- The inner half of the right control flap on a drone's wing, with the seat for its drive lever.
- Datum: the hinge axis, at the pushrod's plane; "out" is toward the wing tip, y aft, z up.
- Two fixed lugs, 2 mm thick and 3 in radius, stand 32 in and 175 out. A steel wire of 2 mm is pushed through them blind from the tip and ends 57 in.
- The wing's edge lies 6.2 ahead of the axis. Its side wall is 61 in, at 15.5° to the hinge's normal, running outward toward the rear; keep 2 mm off it.
- The wing's trailing edge continues 41 mm behind the axis at the inner end and 36 mm at 185 out.
- At 185 out the outer half begins, a hollow shell open toward this part. Its wall grows from 0.8 at the nose to 1.3 at the rear, where the hollow ends 10 mm ahead of the trailing edge.
- The lever has a foot 16 x 16 x 3, centred 3.75 in and 12 aft, top face at z = -3, with a 4 mm peg 16 aft.
- Travel 25° each way; the rod pulls with up to 50 N, 20 mm below the axis.
- 120 a year.

A light flap needs a hollow, and a wire pushed in blind needs guidance. Powder-printed PA12 gives both in one piece. The skin is 0.8 thick at the nose and 1.3 at the rear, over a bay from 8 to 165 out; round the lugs and the lever it stays solid.

The wire's bore is 2.2, drilled after printing. Past the bay the wire's tip may have sagged, so a cone with a 6 mm mouth catches it and leads it to the inner lug. Another cone does this at the outer end.

The slot at the inner lug is 2.6 wide and locates the flap. At the outer lug it is 6 wide, since 207 mm of nylon grow by about 0.8 mm over 40 °C.

The nose is round about the hinge, 5.5 in radius at the inner end, so its gap to the wing stays the same at every angle. A recess of 16.4 square and a peg hole take the lever's pull in shear. Only glue keeps the foot from tipping out: 50 N, 17 mm below the seat, make 850 N mm, or 1.2 MPa at the edge of a face 16 square. Structural epoxy on roughened nylon bears that. A spigot 12 long enters the outer half for bonding. A 4 mm hole lets the powder out. The trailing edge is 1.2 thick.

CAD program (CadQuery, mm):

```python
"""Right inner elevon, about the hinge axis at the pushrod's plane. It is built as the left one, with X out, and then mirrored: in the result, out is toward -X."""

import math
import cadquery as cq

BOND = 0.15  # glue line
ROOT = 240
TIP = 1086
SWEEP = 25
ROOT_NOSE, ROOT_CHORD, TIP_CHORD = -218, 352, 175
ELEVON_IN = 560
ELEVON_OUT = 1004
ROD_X, HINGE_Y, HINGE_SWEEP = 617, 190, 15.5
ELEVON_NOSE_R, ELEVON_WALL, ELEVON_EDGE = (5.5, 4.5), 0.8, 1.2
ELEVON_SPLIT, ELEVON_SPIGOT = 185, 12  # two bonded halves, to fit the printer
LUGS = (-32, 175, 375)
LUG_T = 2
LUG_R = 3
LUG_PLAYS = (0.6, 4, 4)  # only the lug at the horn locates the elevon
WIRE_BORE, KNUCKLE = 2.2, 12  # drilled so far to each side of a lug
FUNNEL, KNUCKLE_LEAD_IN = 6, (3.6, 1)  # mouths of the cones that catch the wire's point after a bay, and after a lug
ARM_T = 2.5
BALL_W = 5
HORN_FOOT, HORN_SEAT, HORN_FOOT_Y = 16, -3, 12


def wing_nose(x):
    return ROOT_NOSE + (abs(x) - ROOT) * math.tan(math.radians(SWEEP))


def wing_tail(x):
    share = (x - ROOT) / (TIP - ROOT)
    return wing_nose(x) + ROOT_CHORD + (TIP_CHORD - ROOT_CHORD) * share


def hinge_y(x):
    """y at x of the elevon's hinge."""
    return HINGE_Y + (x - ROD_X) * math.tan(math.radians(HINGE_SWEEP))


def along_hinge(x):
    return (x - ROD_X) / math.cos(math.radians(HINGE_SWEEP))


LEFT = (1, 0, 0)
RIGHT = (-1, 0, 0)


def elevon_section(place, wall=0.0):
    """A round nose and two straight flanks, square to the hinge."""
    first, last = along_hinge(ELEVON_IN), along_hinge(ELEVON_OUT)
    share = (place - first) / (last - first)
    r = ELEVON_NOSE_R[0] + (ELEVON_NOSE_R[1] - ELEVON_NOSE_R[0]) * share - wall
    chords = [(wing_tail(x) - hinge_y(x)) * math.cos(math.radians(HINGE_SWEEP)) for x in (ELEVON_IN, ELEVON_OUT)]
    chord = chords[0] + (chords[1] - chords[0]) * share - 13 * wall
    return (
        cq.Workplane("YZ", origin=(place, 0, 0))
        .moveTo(0.12 * r, 0.993 * r)
        .threePointArc((-r, 0), (0.12 * r, -0.993 * r))
        .lineTo(chord, -ELEVON_EDGE / 2)
        .lineTo(chord, ELEVON_EDGE / 2)
        .close()
        .val()
    )


def elevon_loft(span, wall=0.0):
    return cq.Workplane(obj=cq.Solid.makeLoft([elevon_section(place, wall) for place in span]))


HORN_X, HORN_PEG_Y = -(BALL_W + ARM_T) / 2, HORN_FOOT_Y + 4
INNER_BAY = (HORN_X + 12, LUGS[1] - 10)


def make_left_inner_elevon():
    """Hollow between its solid knuckles; one end is cut along the airstream. The wire comes in from the tip, and meets a cone at every knuckle."""
    inner_end = along_hinge(ELEVON_IN)
    sweep = math.radians(HINGE_SWEEP)
    beyond_end = (
        cq.Workplane(cq.Plane(origin=(inner_end, 0, 0), xDir=(0, 0, 1), normal=(-math.cos(sweep), math.sin(sweep), 0)))
        .rect(200, 200)
        .extrude(50)
    )
    elevon = (
        elevon_loft((inner_end - 10, ELEVON_SPLIT))
        .cut(beyond_end)
        .union(elevon_loft((ELEVON_SPLIT - 1, ELEVON_SPLIT + ELEVON_SPIGOT), ELEVON_WALL + BOND))
        .cut(elevon_loft(INNER_BAY, ELEVON_WALL))
        .cut(cq.Workplane("YZ").circle(WIRE_BORE / 2).extrude(500, both=True))
    )

    funnels = [(inner_end - 1, LUGS[0]), (INNER_BAY[0], LUGS[0]), (ELEVON_SPLIT + ELEVON_SPIGOT, LUGS[1])]  # the first lets the drill in
    for mouth, lug in funnels:
        way = LEFT if lug > mouth else RIGHT
        elevon = elevon.cut(
            cq.Solid.makeCone(FUNNEL / 2, WIRE_BORE / 2, abs(lug - mouth) - KNUCKLE, cq.Vector(mouth, 0, 0), cq.Vector(*way))
        )
    for place, play in zip(LUGS, LUG_PLAYS):
        side = place - (LUG_T + play) / 2
        elevon = elevon.cut(
            cq.Solid.makeCone(KNUCKLE_LEAD_IN[0] / 2, WIRE_BORE / 2, KNUCKLE_LEAD_IN[1], cq.Vector(side, 0, 0), cq.Vector(*RIGHT))
        )

    # way out for the powder
    elevon = elevon.cut(cq.Workplane("YZ", origin=(HORN_X + 11, 9, 0)).circle(2).extrude(1000))

    for place, play in zip(LUGS, LUG_PLAYS):
        elevon = elevon.cut(
            cq.Workplane(origin=(place, LUG_R + 1 - 12 / 2, 0)).box(LUG_T + play, 12, 14)
        )

    foot = (
        cq.Workplane(origin=(HORN_X, HORN_FOOT_Y, HORN_SEAT))
        .rect(HORN_FOOT + 0.4, HORN_FOOT + 0.4)
        .extrude(-5)
    )
    peg = cq.Workplane(origin=(HORN_X, HORN_PEG_Y, HORN_SEAT)).circle(2 + BOND).extrude(3.5)
    return elevon.cut(foot).cut(peg)


result = make_left_inner_elevon().mirror("YZ")
```
